The lid of our benchtop centrifuge is lifted by one gas spring, and each end of it needs a bracket. I want the same piece at both ends: 2,000 a year.

Work from the centre of the spring's eye, which is 4 mm thick with an 8.1 mm bore. At the lower end, the top of a steel base plate lies 31 mm below that centre. At the upper end, the top face of a steel beam inside the lid lies 25 mm above it. This beam is 25 mm wide, and its centreline runs 40 mm inboard of the spring's middle plane. There the bracket must come down through an opening in the lid's floor, 42 mm long and 8 mm wide, which begins 1.5 mm inboard of that plane.

The spring pushes with 300 N. As the lid opens, the push turns through about 68° relative to the upper bracket. Conditions are dry, inside the housing.

One bent tab can serve both ends if its thickness makes up the difference in height, 31 - 25 = 6 mm. On the base it stands on the outer face of its foot; in the lid the inner face of the foot rests on the beam, and the leg hangs down. So I use 6 mm S355 plate, laser-cut and bent once with a 10 mm inside radius.

The leg is 40 mm wide and passes the lid's opening with 1 mm all round. An M6 thread goes right through it, 31 mm from the foot's outer face. A shoulder screw can enter from either side, because the spring lies over the foot below and behind the leg above.

Two 5.5 mm holes sit 37.5 mm from the leg's back, which puts them on the beam's centreline. There the spring bends the foot with 300 x 40 = 12,000 N·mm. The section left by the holes is (40 - 11) x 6²/6 = 174 mm³, so it sees 69 MPa. The bracket is zinc-plated.

CAD program (FreeCAD, mm):

```python
"""Strut bracket."""

import math

import FreeCAD as App
import Part
from FreeCAD import Vector

BRACKET_T, BRACKET_W, BRACKET_STUDS, BRACKET_EYE = 6, 40, [(-12, 37.5), (12, 37.5)], 31


def angle(t, bend, wide, foot, reach, corner, studs, d):
    """A bent tab: its foot lies on z = 0 and its leg stands at y = 0."""
    def point(y, z):
        return Vector(-wide / 2, y, z)

    # Both bends share the centre (c, c)
    c = bend + t
    outer = c - (bend + t) * math.sqrt(0.5)
    inner = c - bend * math.sqrt(0.5)
    profile = Part.Wire([
        Part.Arc(point(0, c), point(outer, outer), point(c, 0)).toShape(),
        Part.makePolygon([point(c, 0), point(foot, 0), point(foot, t), point(c, t)]),
        Part.Arc(point(c, t), point(inner, inner), point(t, c)).toShape(),
        Part.makePolygon([point(t, c), point(t, reach), point(0, reach), point(0, c)]),
    ])
    tab = Part.Face(profile).extrude(Vector(wide, 0, 0))

    # Round the two top corners of the leg
    corners = [e for e in tab.Edges
               if abs(e.CenterOfMass.z - reach) < 1e-6 and abs(e.Length - t) < 1e-6]
    tab = tab.makeFillet(corner, corners)

    for x, y in studs:
        tab = tab.cut(Part.makeCylinder(d / 2, t + 2, Vector(x, y, -1)))
    return tab


bracket = angle(BRACKET_T, 10, BRACKET_W, 50, BRACKET_EYE + 10, 19, BRACKET_STUDS, 5.5)
bracket = bracket.cut(
    Part.makeCylinder(6 / 2, BRACKET_T + 2, Vector(0, -1, BRACKET_EYE), Vector(0, 1, 0)))

result = bracket
Part.show(result)
```
